- This part holds a round battery cell down in its cradle, inside a household robot.
- Datum: the cell's axis, level; heights are above it.
- Cell: 18.8 mm across, 69 mm long. Its top is at 9.4.
- Two bosses stand 12.8 mm to either side of the axis, at the cell's mid-length. Their flat tops are at 10.8, 5.2 mm across, cored for 2.6 mm tapping screws with 5 mm heads.
- A foam pad, 12 mm square and 2 mm thick, is stuck under the middle and needs a flat face.
- Load: up to 20 N upward at the middle in a knock.
- Fitted from above, before the housing is closed. Dry, indoors.
- 100,000 a year.

A straight bridge across the cell does the job: 14 mm wide, 32.4 mm long and 1.8 mm thick, flat below for the bosses and the foam. Two 3.1 mm holes, 25.6 mm apart, pass the screws.

With 20 N at the middle the bending moment is 20 × 25.6/4 = 128 N·mm. Over a section modulus of about 7.6 mm³ that is 17 MPa, which ABS carries.

The plate alone would flex, so two ribs, 1.2 mm wide and 1.6 mm high, run along its upper edges. They raise the second moment of area from 6.8 to about 17 mm⁴. They stand 11.4 mm apart, so the screw heads and the driver pass between them.

The part is injection moulded in ABS. All its features draw in one direction, so a plain two-part mould makes it.

The part in CadQuery (millimetres):

```python
"""Cell clamp. z = 0 is its underside, 10.8 above the cell's axis, which runs along x."""

import cadquery as cq

DRAFT = 1
CLEAR_D = 3.1
CLAMP_T = 1.8
CLAMP_REACH = 12.8
CLAMP_W = 14

reach, half = CLAMP_REACH, CLAMP_W / 2

result = (
    cq.Workplane("XY")
    .box(CLAMP_W, 2 * (reach + 3.4), CLAMP_T, centered=(True, True, False))
    .edges("|Z")
    .fillet(3)
    .faces(">Z")
    .workplane(origin=(0, 0, 0))
    .pushPoints([(0, -reach), (0, reach)])
    .hole(CLEAR_D)
)

ribs = (
    cq.Workplane("XY", origin=(0, 0, CLAMP_T))
    .pushPoints([(0.7 - half, 0), (half - 0.7, 0)])
    .rect(1.2, 2 * reach)
    .extrude(1.6, taper=DRAFT)
)

result = result.union(ribs)
```
